Oil that warms in a closed chamber must escape at 6 MPa through a small valve, and this is its body. At full speed the oil there works at 4.2 MPa, and the valve must then stay shut. It screws into a rotor, parallel to the axis and 49 mm from it, at up to 7,000 rpm. From the rotor's face (z = 0) the hole has an M10 x 1 thread 8 mm deep, continues at 9 mm to a flat floor at z = 20 mm, and is fed there by a 4 mm drilling; the oil leaves at z = 0. The body takes a 3.5 mm steel ball, a spring of 4 mm outside that gives about 42 N at 8.6 mm length, a vented M5 x 5 set screw to adjust it, and an O-ring of 7 mm outside and 1 mm cord against the floor. It may not stand above the face. 6,000 are needed each year, two per product.

At 6 MPa a 3 mm seat sees 42 N, which is what the spring gives. So the seat is 3 mm, 17 mm in from the outer end. Its edge must stay true under a hard ball, so the body is 42CrMo4, turned from bar, hardened to 48 HRC, with the edge ground.

The bore behind the seat is 4.2 mm. It guides the spring against the sideways pull of spinning, and it is also the core of the M5 thread for the set screw. The seated ball stands 0.35 mm clear of it all round, so the seat's edge takes the ball's pull. At 7,000 rpm the ball and half the spring pull with about 7.7 N. The ball's centre stands 0.9 mm off the edge, whose radius is 1.5 mm, so this takes 7.7 x 0.9 / 1.5 = 4.6 N off the spring's 42 N. The valve then opens at 37.4 N / 7.07 mm² = 5.3 MPa instead of 6, and still stays shut at 4.2 MPa.

The body is 19.7 mm long and ends 0.3 mm under the face. Its 8.7 mm nose bears on the floor round a 7 mm recess for the O-ring, so the ring crosses no thread or port edge. The M10 x 1 thread is 6 mm long, and a slot 1.5 mm wide takes a screwdriver.

The part in CadQuery (millimetres):

```python
"""Relief valve body. Its outer (rear) end is on z = 0, which lies 0.3 below the rotor's face; z runs toward the floor of the hole."""

import cadquery as cq

GLAND = {1: (0.8, 1.4), 1.5: (1.2, 2), 2: (1.6, 2.7), 2.5: (2.1, 3.2), 3: (2.5, 3.7), 3.5: (2.9, 4.3)}  # O-ring cord: groove's depth and width
M5 = (5, 0.8)
RELIEF_THREAD = (10, 1)
RELIEF_FLOOR = 20
RELIEF_SUNK, RELIEF_THREAD_L, RELIEF_NOSE_D, RELIEF_SEAL_D, RELIEF_CORD, RELIEF_SLOT_W, RELIEF_SLOT = 0.3, 6, 8.7, 7, 1, 1.5, 1.2
RELIEF_SEAT = 17
RELIEF_SEAT_D = 3
RELIEF_SCREW_L = 5
RELIEF_SCREW_SUNK = 1.2

RELIEF_L, RELIEF_SEAL_DEPTH = RELIEF_FLOOR - RELIEF_SUNK, GLAND[RELIEF_CORD][0]
RELIEF_SPRING_Z = RELIEF_SCREW_SUNK + RELIEF_SCREW_L
RELIEF_BODY_TAPPED = RELIEF_SPRING_Z + 1.5 * M5[1]

# Both sides of the turned piece as (diameter, z) from rear to front
RELIEF_OUTSIDE = [(RELIEF_THREAD[0] - 2 * 0.7, 0), (RELIEF_THREAD[0], 0.7), (RELIEF_THREAD[0], RELIEF_THREAD_L - 0.7), (RELIEF_NOSE_D, RELIEF_THREAD_L),
                  (RELIEF_NOSE_D, RELIEF_L - 0.2), (RELIEF_NOSE_D - 2 * 0.2, RELIEF_L)]
RELIEF_INSIDE = [(M5[0], 0), (M5[0], RELIEF_BODY_TAPPED), (M5[0] - M5[1], RELIEF_BODY_TAPPED), (M5[0] - M5[1], RELIEF_SEAT), (RELIEF_SEAT_D, RELIEF_SEAT),
                 (RELIEF_SEAT_D, RELIEF_L - RELIEF_SEAL_DEPTH), (RELIEF_SEAL_D, RELIEF_L - RELIEF_SEAL_DEPTH), (RELIEF_SEAL_D, RELIEF_L)]

slot = cq.Workplane("XY").box(2 * RELIEF_THREAD[0], RELIEF_SLOT_W, 2 * RELIEF_SLOT)

result = (
    cq.Workplane("XZ")
    .polyline([(d / 2, z) for d, z in RELIEF_OUTSIDE + RELIEF_INSIDE[::-1]])
    .close()
    .revolve(360, (0, 0, 0), (0, 1, 0))
    .cut(slot)
)
```
